This part hangs the left side of a 62 kg inverter on its wall bracket. Datum: x from the inverter's middle, y from the rear face of its back plate toward the wall, z from the middle of the bolt row.

The back plate has M6 threads at x -344, z ±38 and ±114. The bracket offers two steel tongues, 4.76 mm thick, with front faces at y 130, tips at x -368 and top edges at z 143 and -142. Its web faces you at x -348.3, reaches up to z -122 beside the lower tongue and has an M4 thread at y 143, z -133 to lock the inverter. The wall is at y 160.

Hold four times the weight, centred at y -12: 2,430 / 4 = 608 N down on each tongue, and 2,430 × 142 / 285 / 2 = 605 N pulling the upper one off the wall. Fitters may arrive 5 mm off to one side. M12 lifting eyes screw in from outside. Salt air. 20,000 left-hand plates a year.

Two fitters lower a heavy box onto tongues they can hardly see, so the hooks must find their own way. Each hook is a slot 6 mm wide at its inner face, 23 mm deep in the upper ear and 24 mm in the lower, with a flared mouth. A ramp on the inside rises 5 mm over 18 mm and pushes the inverter to the middle, until a boss runs 0.7 mm from the bracket's web. The lock screw goes through that boss.

The weight pulls the top off the wall and leans the bottom toward it. The upper slot therefore touches the tongue's wall side, and the lower slot its front. The inverter then hangs upright and the lock screw meets its thread.

Die casting in A380 gives slots, ramp and bolt flange in one piece. The alloy contains copper and pits in salt air, so the plate is painted; only the seats of its bolts stay bare, to earth it. The skin is 3 mm, stiffened by its edges. Only the two ears reach back to the tongues; between them the plate is about 70 mm deep. Two M12 threads use the full 15 mm thickness. A shallow grip with vent slots lies between them.

A pocket above each slot saves metal. The upper one is 17 mm long, the lower one only 14.5 mm, because its ear has a sloping upper edge: 17 mm would leave 0.7 mm of metal there, too thin to cast soundly, and 14.5 mm leaves 3 mm. The vent slots are 2 mm deep and narrow inward with 1.5° of draft; with straight walls the casting would grip their cores.

CAD program (build123d, mm):

```python
"""Left side plate. Here x counts inward from its outer face, which stands at x -369 in the brief; y and z are the brief's."""

import math
from functools import cache
from build123d import *

SIDES = (-1, 1)
ADD, CUT, KEEP = Mode.ADD, Mode.SUBTRACT, Mode.INTERSECT


def grid(xs, ys):
    return [(x, y) for y in ys for x in xs]


def row(middle, pitch, count):
    return [middle + pitch * (k - (count - 1) / 2) for k in range(count)]


def shifted(spots, by, sign=1):
    return [(x + sign * by[0], y + sign * by[1]) for x, y in spots]


DRAFT, CORE_DRAFT, LEAST_DRAFT = 1, 1.5, 0.5
LEAN = math.tan(math.radians(LEAST_DRAFT))
PLASTIC, CAST, RIB = 2.5, 3, 2  # walls, and the tips of ribs
SHARP = math.sin(math.radians(15))
ROOT_R, TIGHT_R = 0.8, 0.5  # inside corners of mouldings and castings; the smaller where another piece comes near
CLEAR = {3: 3.4, 4: 4.5, 5: 5.5, 6: 6.6}
FLANGE_T = 5
LIFT_BOSS_D, LIFT_THREAD, LIFT_CORE = 17.5, 12, 10
SIDE_W = 15
SIDE_L = 150
SIDE_HALF = 166
SIDE_FLANGE = 34
SIDE_FLANGE_L = 252
HOOK_Y, HOOK_GAP, HOOK_DEPTH, HOOK_SEATS, BRACKET_T = 130, 6, 22, (143, -142), 4.76
HOOK_MOUTHS = [(y, seat - HOOK_DEPTH) for y, seat in zip((HOOK_Y + BRACKET_T - HOOK_GAP / 2, HOOK_Y + HOOK_GAP / 2), HOOK_SEATS)]
HOOK_FLARE = (2, 4)  # lead-in to each side of a mouth, and its half height
SIDE_OUTLINE = [(0, -SIDE_HALF), (7, -SIDE_HALF, 2), (9, -157, 2), (84, -157, 2), (88, -SIDE_HALF, 2), (SIDE_L, -SIDE_HALF, 4), (SIDE_L, -124, 5),
                (72, -110, 12), (70, 0), (72, 108, 12), (HOOK_Y, 120), (SIDE_L, 120, 4), (SIDE_L, SIDE_HALF, 5), (88, SIDE_HALF, 2), (84, 157, 2),
                (9, 157, 2), (7, SIDE_HALF, 2), (0, SIDE_HALF)]
SIDE_WINDOWS, SIDE_WINDOW, SIDE_COLLAR = grid([39], row(0, 249, 2)), (54, 9), 10
GRIP_Y, GRIP_W, GRIP_L, GRIP_DEPTH, GRIP_SLOPE = 28, 40, 164, 3.5, 55
VENT_L, VENT_W, VENT_PITCH, VENT_COUNT = 26, 3.4, 6, 21
SIDE_LIFTS = grid([9.5], row(0, 296, 2))
SIDE_BOLTS = grid([25], row(0, 76, 4))
SEAT_POCKET_W, SEAT_POCKETS = 9, [(158.5, 9, 4), (135, 16, 2.5)]  # z, length and depth of the cores beside a lifting thread
HOOK_POCKETS = (17, 14.5)  # lengths; the lower one leaves a full wall under its ear's sloping edge
HOOK_LOCK_AT, HOOK_LOCK_SEAT = (143, -133), 14
HOOK_BOSS, HOOK_RAMP = (11, 5), 18  # the boss reaches to the bracket's web; a ramp below it centres the inverter before the hooks engage


def across(x):
    return Plane.YZ.offset(x)


def upright(y):
    """Sketch x and y are the piece's x and z; it faces the front."""
    return Plane.XZ.offset(-y)


def rectangles(width, height, radius=0, spots=((0, 0),), on=Plane.XY):
    with BuildSketch(on) as sketch:
        with Locations(*spots):
            if radius:
                RectangleRounded(width, height, radius)
            else:
                Rectangle(width, height)
    return sketch.sketch


def circles(diameter, spots=((0, 0),), on=Plane.XY):
    with BuildSketch(on) as sketch:
        with Locations(*spots):
            Circle(diameter / 2)
    return sketch.sketch


def slots(length, width, spots=((0, 0),), on=Plane.XY, angle=0):
    with BuildSketch(on) as sketch:
        with Locations(*spots):
            SlotOverall(length, width, rotation=angle)
    return sketch.sketch


def outline(points, on=Plane.XY):
    """A polygon, anticlockwise, of corners (x, y) or (x, y, radius)."""
    with BuildSketch(on) as sketch:
        Polygon(*[point[:2] for point in points], align=None)
        for point in points:
            if any(point[2:]):
                fillet(sketch.vertices().sort_by_distance((*point[:2], 0))[0], point[2])
    return sketch.sketch


def eased(fields, radius, on):
    """Pockets with their corners rounded and their thin tips taken off."""
    with BuildSketch(on) as sketch:
        for field in fields.faces():
            offset(offset(field, -radius, mode=Mode.PRIVATE), radius, mode=ADD)
    return sketch.sketch


def drafted(sketch, amount, angle=DRAFT):
    """Prisms whose walls lean inward as they leave the sketch; outward if the angle is negative."""
    prisms = []
    for region in sketch.faces():
        neutral = Plane(region.center(), z_dir=region.normal_at() * amount)
        with BuildPart(mode=Mode.PRIVATE) as prism:
            extrude(region, amount)
            draft(prism.faces() - prism.faces().filter_by(neutral), neutral, angle)
        prisms.append(prism.part)
    return prisms


def creases(builder, select=Select.ALL):
    """The edges of the piece so far, or of its last feature, each with the sine of the turn that the surface takes there."""
    chosen = set(builder.edges(select))
    sides = {edge: [] for edge in builder.edges() if edge in chosen}
    for face in builder.faces():
        for edge in face.edges():
            if edge in sides:
                sides[edge].append((face.normal_at(edge @ 0.5), edge % 0.5))
    return [(edge, normal.cross(others[0][0]).dot(along)) for edge, ((normal, along), *others) in sides.items() if others]


def inside_corners(builder, select=Select.ALL):
    return [edge for edge, turn in creases(builder, select) if turn < -SHARP]


def flange(reach, root, bolts_x, on):
    """The section of a cast flange: flat where it sits, drafted under the bolts' heads."""
    return outline([(root, 0), (reach, 0), (reach, FLANGE_T - LEAN * (reach - bolts_x), 1), (root, FLANGE_T + LEAN * (bolts_x - root))], on)


@cache
def side_plate_casting():
    """It is drawn along x: grip with vents, two ears with hooks, two lifting threads."""
    grip = [(GRIP_Y, 0)]
    lift_corners = [(y - LIFT_BOSS_D / 2, z + side * LIFT_BOSS_D / 2) for side, (y, z) in zip(SIDES, SIDE_LIFTS)]
    with BuildPart() as foot:
        extrude(flange(SIDE_FLANGE, SIDE_W, SIDE_BOLTS[0][0], Plane.XY), SIDE_HALF, both=True)
        extrude(rectangles(4 * FLANGE_T, SIDE_FLANGE_L, on=across(SIDE_W)), SIDE_FLANGE, both=True, taper=DRAFT, mode=KEEP)
    with BuildPart() as cores:
        for z, length, depth in SEAT_POCKETS:
            add(drafted(rectangles(SEAT_POCKET_W, length, 2, grid([SIDE_W / 2], (-z, z)), upright(0)), -depth, 3 * CORE_DRAFT))
        fillet([edge for edge, turn in creases(cores) if turn > SHARP and edge.center().Y > ROOT_R], ROOT_R)
    with BuildSketch(across(SIDE_W)) as hooks:
        half, (flare, lead) = HOOK_GAP / 2, HOOK_FLARE
        flank = [(half + flare, -lead), (half, lead), (half, HOOK_DEPTH)]
        with Locations(*HOOK_MOUTHS):
            Polygon(*[(side * y, z) for side in SIDES for y, z in flank[::side]], align=None)
    with BuildSketch(across(SIDE_W)) as pockets:
        for (y, z), length in zip(HOOK_MOUTHS, HOOK_POCKETS):
            with Locations((y, z + HOOK_DEPTH + CAST + length / 2)):
                RectangleRounded(HOOK_GAP + 1, length, 1.5)
    with BuildPart() as ramp:
        toe, heel, crest = 2 * CAST - SIDE_HALF, HOOK_LOCK_AT[1], SIDE_W + HOOK_BOSS[1]
        add(drafted(rectangles(PLASTIC, 2 * (heel - toe), spots=[(SIDE_L - CAST / 2, toe + HOOK_RAMP / 2)], on=across(SIDE_W)), HOOK_BOSS[1], 2 * CORE_DRAFT))
        extrude(outline([(SIDE_W, toe), (crest, toe + HOOK_RAMP), (crest, heel - 1), (SIDE_W, heel)], upright(0)), -SIDE_L, mode=KEEP)
    with BuildPart() as plate:
        add(drafted(outline(SIDE_OUTLINE, across(SIDE_W)), -SIDE_W))
        with BuildSketch() as fields:
            offset(outline(SIDE_OUTLINE), -CAST)
            add(rectangles(2 * FLANGE_T, 2 * SIDE_HALF), mode=CUT)
            add(rectangles(2 * LIFT_BOSS_D, 2 * LIFT_BOSS_D, LIFT_BOSS_D / 2, lift_corners), mode=CUT)
            add(rectangles(HOOK_GAP + 2 * CAST + 1, SIDE_HALF, spots=HOOK_MOUTHS), mode=CUT)
            add(rectangles(20, 22, spots=shifted([HOOK_LOCK_AT], (0, 5))), mode=CUT)
        extrude(eased(fields.sketch, 2.5, across(SIDE_W)), CAST - SIDE_W, taper=2 * CORE_DRAFT, mode=CUT)
        extrude(rectangles(SIDE_WINDOW[0] + 2 * CAST, SIDE_WINDOW[1] + 2 * CAST, 2 + CAST, SIDE_WINDOWS, across(CAST)), SIDE_COLLAR - CAST, taper=CORE_DRAFT)
        add(drafted(slots(GRIP_L + 2 * RIB, GRIP_W + 4 * RIB, shifted(grip, (-RIB, 0)), across(CAST), 90), GRIP_DEPTH + RIB - CAST, 2 * CORE_DRAFT))
        add(drafted(slots(GRIP_L, GRIP_W, grip, across(0), 90), GRIP_DEPTH, GRIP_SLOPE), mode=CUT)
        fillet([edge for edge, turn in creases(plate, Select.LAST) if abs(turn) > SHARP], 5)
        fillet(inside_corners(plate), ROOT_R)
        add(drafted(circles(HOOK_BOSS[0], [HOOK_LOCK_AT], across(SIDE_W)), HOOK_BOSS[1], 2 * CORE_DRAFT))
        fillet(inside_corners(plate, Select.LAST), TIGHT_R)
        add([foot.part, ramp.part])
        extrude(rectangles(*SIDE_WINDOW, 2, SIDE_WINDOWS, across(0)), SIDE_COLLAR, taper=2 * CORE_DRAFT, mode=CUT)
        extrude(rectangles(VENT_L, VENT_W, 1, grid([GRIP_Y], row(0, VENT_PITCH, VENT_COUNT)), across(0)), SIDE_COLLAR, taper=CORE_DRAFT, mode=CUT)
        extrude(circles(LIFT_CORE, SIDE_LIFTS, across(0)), SIDE_W, taper=CORE_DRAFT, mode=CUT)
        extrude(pockets.sketch, CAST - SIDE_W, taper=2 * CORE_DRAFT, mode=CUT)
        fillet(inside_corners(plate, Select.LAST), TIGHT_R)
        add(cores.part, mode=CUT)
        add(drafted(hooks.sketch, -SIDE_W, -2 * CORE_DRAFT), mode=CUT)
        extrude(circles(8, [HOOK_LOCK_AT], across(HOOK_LOCK_SEAT)), -HOOK_LOCK_SEAT, taper=-CORE_DRAFT, mode=CUT)
        extrude(circles(CLEAR[4], [HOOK_LOCK_AT], across(SIDE_W + HOOK_BOSS[1])), -SIDE_W, taper=-DRAFT, mode=CUT)
        extrude(circles(CLEAR[6], SIDE_BOLTS, upright(FLANGE_T + 1)), FLANGE_T + 1, taper=-CORE_DRAFT, mode=CUT)
    return plate.part


with BuildPart() as plate:
    add(side_plate_casting())
    extrude(circles(LIFT_THREAD, SIDE_LIFTS, across(0)), SIDE_W, mode=CUT)  # M12 for lifting eyes

result = plate.part
```
